- Links a hobby servo's output shaft to the model's pushrods, and is taken off and refitted by the owner.
- Datum: top of the shaft, z = 0, up positive.
- Shaft: nylon, 24-tooth spline, 5.76 over the tips and 5.2 at the roots, from z -3.1 to 0; no free play is wanted.
- Screw: 2.6 mm, into the shaft's end, with a pan head 4.5 across and 1.7 high.
- Pushrods: 1.4 mm wire, hooked in between 7.5 and 10.5 mm from the axis, in more than one direction.
- Housing below: a collar 10 across at z -3.9, roof at z -5.8. Free height above the shaft: 4.5 mm.
- Torque 0.4 N m at stall, either way.
- Outdoor use, dust and damp; 200,000 a year.

A full disc takes pushrods on any side, and the 24 splines let the owner set it in 15 degree steps. Acetal is stiff, wears well against wire and moulds the fine spline in one shot.

The disc is 24 across and 1.8 thick, with 1.5 holes on four rays at radii of 7.8 and 10.3. At stall a rod in an inner hole pulls 0.4 / 0.0078 = 51 N, which is 51 / (1.4 x 1.8) = 20 MPa on the hole's side. The outer holes keep 0.95 mm of rim.

An 8.4 hub with a rounded root joins the disc to the shaft. Its socket is 3 deep and 0.04 tight on the spline, which removes the play. A 0.5 lead-in starts it, and the hub ends 0.9 above the collar.

A 0.8 web over the shaft's end takes the screw. The head sits in a recess 1.7 deep, flush with the disc, so nothing catches a passing rod.

The part in CadQuery (millimetres):

```python
"""Horn. Here z = 0 is the hub's lower end, 3 below the top of the shaft; SPLINE_TOP, HORN_Z and HORN_HUB_Z are heights above the servo's base."""

import math
import cadquery as cq

SPLINE_D, SPLINE_ROOT_D, SPLINE_TEETH = 5.76, 5.2, 24
SPLINE_TOP = 41.8
SPLINE_GRIP = 0.04
HORN_D, HORN_T, HORN_Z = 24, 1.8, 42.5
HORN_HUB_D, HORN_HUB_Z, HORN_BLEND_R, HORN_EDGE_R = 8.4, 38.8, 0.8, 0.3
HORN_HOLE_D, HORN_HOLE_RADII = 1.5, (7.8, 10.3)
HORN_DIMPLE_D, HORN_DIMPLE_R, HORN_DIMPLE_DEPTH = 2.8, 8.6, 0.15  # ejector seats in the underside
HORN_WEB, HORN_RECESS_D, HORN_BORE = 0.8, 5, 2.8


def lean(height, angle):
    """What a drafted wall moves in over this height."""
    return height * math.tan(math.radians(angle))


def spline(grip=0.0):
    """The serration of the output shaft, or with grip that of the horn."""
    step = math.radians(360 / SPLINE_TEETH)
    tooth = [(SPLINE_ROOT_D, -0.38), (SPLINE_D, -0.14), (SPLINE_D, 0.14), (SPLINE_ROOT_D, 0.38)]
    points = [
        ((d - grip) / 2 * math.cos((k + share) * step), (d - grip) / 2 * math.sin((k + share) * step))
        for k in range(SPLINE_TEETH)
        for d, share in tooth
    ]
    return cq.Workplane("XY").polyline(points).close()


under, socket = HORN_Z - HORN_HUB_Z, SPLINE_TOP - HORN_HUB_Z
height = under + HORN_T
horn = (
    cq.Workplane("XZ")
    .polyline([
        (0, 0),
        (HORN_HUB_D / 2 - lean(under, 1), 0),
        (HORN_HUB_D / 2, under),
        (HORN_D / 2, under),
        (HORN_D / 2, height),
        (0, height),
    ])
    .close()
    .revolve(360, (0, 0, 0), (0, 1, 0))
)
horn = horn.edges("%CIRCLE").edges(cq.selectors.RadiusNthSelector(1)).fillet(HORN_BLEND_R)
horn = horn.faces("<Z").edges("%CIRCLE").fillet(HORN_EDGE_R)
horn = horn.edges("%CIRCLE").edges(cq.selectors.RadiusNthSelector(-1)).edges("<Z").fillet(HORN_EDGE_R)

# Linkage holes on four rays, and ejector seats between them
top = cq.Workplane("XY", origin=(0, 0, height))
for radius in HORN_HOLE_RADII:
    horn = horn.copyWorkplane(top).polarArray(radius, 0, 360, 4).hole(HORN_HOLE_D)
horn = horn.cut(
    cq.Workplane("XY", origin=(0, 0, under))
    .polarArray(HORN_DIMPLE_R, 45, 360, 4)
    .circle(HORN_DIMPLE_D / 2)
    .extrude(HORN_DIMPLE_DEPTH)
)

# Spline socket and the screw's seat
horn = horn.cut(spline(SPLINE_GRIP).extrude(socket))
horn = horn.cut(cq.Workplane(obj=cq.Solid.makeCone(SPLINE_D / 2 + 0.2, SPLINE_ROOT_D / 2 - 0.1, 0.5)))
horn = horn.copyWorkplane(top).cboreHole(HORN_BORE, HORN_RECESS_D, height - socket - HORN_WEB)

result = horn
```
